This plate carries the steered drive unit of a truck, 300 a year. Datum: the steering axis, x forward, y left; height 0 on the two decks it bridges.

- Decks: inner edges at y = ±177.5; M12 threads at (-58, ±208) and (92, ±208); 8 mm dowels at (17, ±215).
- Below hangs a slewing ring, 210 mm across, its top at height 3, with eight M8 threads on a 187 mm circle.
- Above stands the steering gearbox at (0, 143): 60 mm spigot, M6 screws on a 66 mm square. Its pinion meshes with a gear on the steering axis.
- A turning body 136 mm across passes through. Its 12 mm stop pin points to -y, reaches radius 84 at heights 7 to 19, and must be stopped at ±105°.
- A position switch, M12 x 1, at (115, 0).
- A wall at x = -90, open within y = ±165.
- Load: 7.9 kN upward through the ring.

Gear mesh asks for accuracy here, strength for thickness. The outline is laser-cut from 20 mm S355. The ring's 3 mm deep seat and the gearbox's 60 mm bore are then milled in one set-up, so the 143 mm centre distance does not depend on the laser cut.

The stop costs no extra part. The opening has a radius of 85 mm where the pin swings and 75 mm elsewhere, and the pin strikes the two steps at ±105° with 9 mm of overlap.

The weakest section lies across the axis, where 68 mm of width remains, at least 17 thick. The load lifts the plate against its bolts, so half of it, 3.9 kN, has a lever of 148 mm and makes 0.58 kN m. Over 3,275 mm³ that is 177 MPa, without counting the ring's own stiffness.

A tongue runs back through the wall's opening to x = -116 and keeps steel behind the ring's seat. The dowel holes are 8.4 mm, so the dowels only place the plate roughly and the bolts hold it.

The part in FreeCAD (millimetres):

```python
"""Drive plate. Carries the slewing ring from below and the steering motor from above; the stop pin swings in the wider part of its bore"""

import math
import FreeCAD as App
import Part
from FreeCAD import Vector

BOTH = (-1, 1)
FREE = {3: 3.4, 4: 4.5, 5: 5.5, 6: 6.6, 8: 9, 10: 11, 12: 13.5, 16: 17.5}  # clearance holes
MAST_FRONT = 230
BULKHEAD_T = 8
WALL_X = MAST_FRONT + BULKHEAD_T
SEAT_Z = 322
DRIVE_X = 328
MODULE = 2
GEAR_TEETH = 123
PINION_TEETH = 20
PINION_Y = MODULE * (GEAR_TEETH + PINION_TEETH) / 2
RING_D = 210
RING_H = 25
RING_Z = 300
OUTER_PCD = 187
DRIVE_PLATE_T, DRIVE_PLATE_HALF, DRIVE_PLATE_BORE, STEER_SPIGOT, FLAG_R = 20, 235, 150, 60, 113
RING_SEAT = RING_D + 0.15
DRIVE_BOLTS = [(270, 208), (420, 208)]
DRIVE_DOWEL = (345, 215)
DOWEL_HOLE = 8.4
STEER_HOLES = [(a * 33, b * 33) for a in BOTH for b in BOTH]
STEER_STOP = 105
STOP_PIN_D = 12
STOP_PIN_R = 84


def circle_of(diameter, count, start=0):
    turns = [math.radians(start + 360 * k / count) for k in range(count)]
    return [(diameter / 2 * math.cos(a), diameter / 2 * math.sin(a)) for a in turns]


def about(centre, points):
    return [(centre[0] + x, centre[1] + y) for x, y in points]


def outline(points):
    """A closed face through rounded corners (x, y, radius)."""
    corners = [Vector(x, y, 0) for x, y, radius in points]
    arcs = []
    for i, corner in enumerate(corners):
        radius = points[i][2]
        back = (corners[i - 1] - corner).normalize()
        ahead = (corners[(i + 1) % len(corners)] - corner).normalize()
        inward = (back + ahead).normalize()
        angle = back.getAngle(ahead) / 2
        reach = radius / math.tan(angle)
        middle = corner + inward * (radius / math.sin(angle) - radius)
        arcs.append(Part.Arc(corner + back * reach, middle, corner + ahead * reach).toShape())
    edges = []
    for arc, following in zip(arcs, arcs[1:] + arcs[:1]):
        edges += [arc, Part.makeLine(arc.valueAt(arc.LastParameter), following.valueAt(following.FirstParameter))]
    return Part.Face(Part.Wire(edges))


def mirrored(points):
    """Completes half an outline across its y = 0 line."""
    return points + [(p[0], -p[1], *p[2:]) for p in points[::-1] if p[1]]


def holes(diameter, points):
    """Cutters for through holes."""
    return [Part.makeCylinder(diameter / 2, DRIVE_PLATE_T + 2, Vector(x, y, -1)) for x, y in points]


rear, front, half = WALL_X + 3 - DRIVE_X, 134, DRIVE_PLATE_HALF
r, past = STOP_PIN_R + 1, math.radians(STEER_STOP - 90)
apex = STOP_PIN_D / 2 / math.cos(past)

# the stop flanks run from the apex out to the swing circle
end = past + math.asin(STOP_PIN_D / 2 / r)
top = Vector(0, apex, -1)
right = Vector(r * math.cos(end), r * math.sin(end), -1)
left = Vector(-right.x, right.y, -1)
swing = Part.Face(Part.Wire([
    Part.makeLine(top, left),
    Part.Arc(left, Vector(0, -r, -1), right).toShape(),
    Part.makeLine(right, top),
])).extrude(Vector(0, 0, DRIVE_PLATE_T + 2))

part = outline(mirrored([(-116, 60, 20), (rear, 110, 20), (rear, half, 12), (front - 20, half, 12), (front, 110, 20)])).extrude(Vector(0, 0, DRIVE_PLATE_T))
part = part.cut(holes(DRIVE_PLATE_BORE, [(0, 0)]))
part = part.cut(swing)
part = part.cut(Part.makeCylinder(RING_SEAT / 2, RING_Z + RING_H - SEAT_Z))
part = part.cut(
    holes(FREE[8], circle_of(OUTER_PCD, 8, 22.5))
    + holes(STEER_SPIGOT, [(0, PINION_Y)])
    + holes(6, about((0, PINION_Y), STEER_HOLES))
    + holes(12, [(FLAG_R + 2, 0)])
    + holes(FREE[12], [(x - DRIVE_X, s * y) for x, y in DRIVE_BOLTS for s in BOTH])
    + holes(DOWEL_HOLE, [(DRIVE_DOWEL[0] - DRIVE_X, s * DRIVE_DOWEL[1]) for s in BOTH])
)

result = part.removeSplitter()
Part.show(result)
```
